- Closes the back of a 19 inch screen that folds flat into a rack drawer, and steadies the handle along its top edge.
- Datum: x from the centreline, y up from the hinge axis, depth back from the screen's front face.
- Bezel: side walls' inner faces at x = ±202.7. Hinge leaves stand just inside, outer faces at ±201.3. M3 screws pass through both at y 38, 93, 200, 248 and 330, depth 8.
- Handle: starts at y 362. It has a seat at depth 22.4, four screw bosses at x ±63 and ±189, y 379, and a rim round the seat at x ±197.7 and y 385.4, standing to depth 23.7.
- Below y = 26 only x -138 to 104 is free, down to y = 6; hinges fill the rest.
- Nothing may stand beyond depth 24.
- Raising the screen takes up to 50 N at the handle. The panel inside gives off 12 W.
- 2,000 a year.

Between bezel and hinge leaf there is a gap of 1.4. A 1 mm flange fits it with 0.2 on each side, enough for the paint on both parts. So the cover is a shallow tray of 1 mm DC01, laser-cut, folded and powder-coated. Steel also spreads the panel's heat.

The side flanges are 19.9 deep and take the same ten screws that join bezel, leaf and panel; the cover needs none of its own there. They stop at y = 358, short of the handle.

The flat back runs on to y = 385 and laps over the handle's seat, where four countersunk screws tie the two together. A pull on the handle then goes into the whole back, not only into the bezel's top edge. The cover's edge lies inside the rim, and 0.3 below it, so fingers don't meet sheet metal.

At the bottom the cover narrows to a tongue between the hinges, with flanges 15.5 long that close its sides.

The part in CadQuery (millimetres):

```python
"""Back cover. Z is 0 on the screen's front face and points forward, so a depth d lies at z = -d."""

import cadquery as cq

T = 1
M3 = 3
M3_CLEAR = 3.4
SINK = 1.6
FRAME_X = 216
FRAME_T = 1.5
FRAME_IN = FRAME_X - FRAME_T
SLIDE_T = 9.5
SIDE_ROOM = 0.2
SUPPORT_T = 2
PAN_X = FRAME_IN - SIDE_ROOM - SLIDE_T - SUPPORT_T
LEAF_T = 3
WASHER_T = 1.5
LEAF_X = PAN_X - WASHER_T - LEAF_T
LID_T, SHOULDER, CHIN, CHIN_X, NEST_GAP = 23.4, 26, 6, (-138, 104), 0.2
LID_X = LEAF_X + LEAF_T + 2 * (NEST_GAP + T)  # leaf, back cover and bezel nest with room for their coats
HORN_Y = (387, 403)
HANDLE_Y = 362
LAP_X = LEAF_X - 1
LAP_Y = HORN_Y[0] - 2

LEAF_SCREWS = [(y, -8) for y in (38, 200, 248)]
PANEL_SCREWS = [(y, -8) for y in (93, 330)]
HANDLE_SCREWS = [(x, 0) for x in (-189, -63, 63, 189)]


def block(x, y, z):
    """A block between limits."""
    return cq.Workplane(origin=(x[0], y[0], z[0])).box(x[1] - x[0], y[1] - y[0], z[1] - z[0], centered=False)


def channel(x, y, z):
    """A strip of sheet bent up at both sides, within outer limits. Its bends have an inner radius of T."""
    outer = block(x, y, z).edges("|Y and <Z").fillet(2 * T)
    inner = block((x[0] + T, x[1] - T), y, (z[0] + T, z[1])).edges("|Y and <Z").fillet(T)
    return outer.cut(inner)


x, (left, right) = LID_X - NEST_GAP - T, CHIN_X
floor = (-LID_T, T - LID_T)

cover = (
    channel((-x, x), (SHOULDER + 2, HANDLE_Y - 4), (-LID_T, -3.5))
    .union(block((-LAP_X, LAP_X), (SHOULDER, LAP_Y), floor))
    .union(block((left + 3, right - 3), (CHIN, SHOULDER + 1), floor))
    .union(channel((left, right), (CHIN + 2.5, SHOULDER - 2), (-LID_T, -1.5)))
)

side_holes = (
    cq.Workplane("YZ")
    .pushPoints(LEAF_SCREWS + PANEL_SCREWS)
    .circle(M3_CLEAR / 2)
    .extrude(LID_X, both=True)
)
cover = cover.cut(side_holes)

cover = (
    cover.faces("<Z")
    .workplane(origin=(0, 379, -LID_T))
    .pushPoints(HANDLE_SCREWS)
    .cskHole(M3_CLEAR, SINK * M3, 90, depth=3)
)

result = cover
```
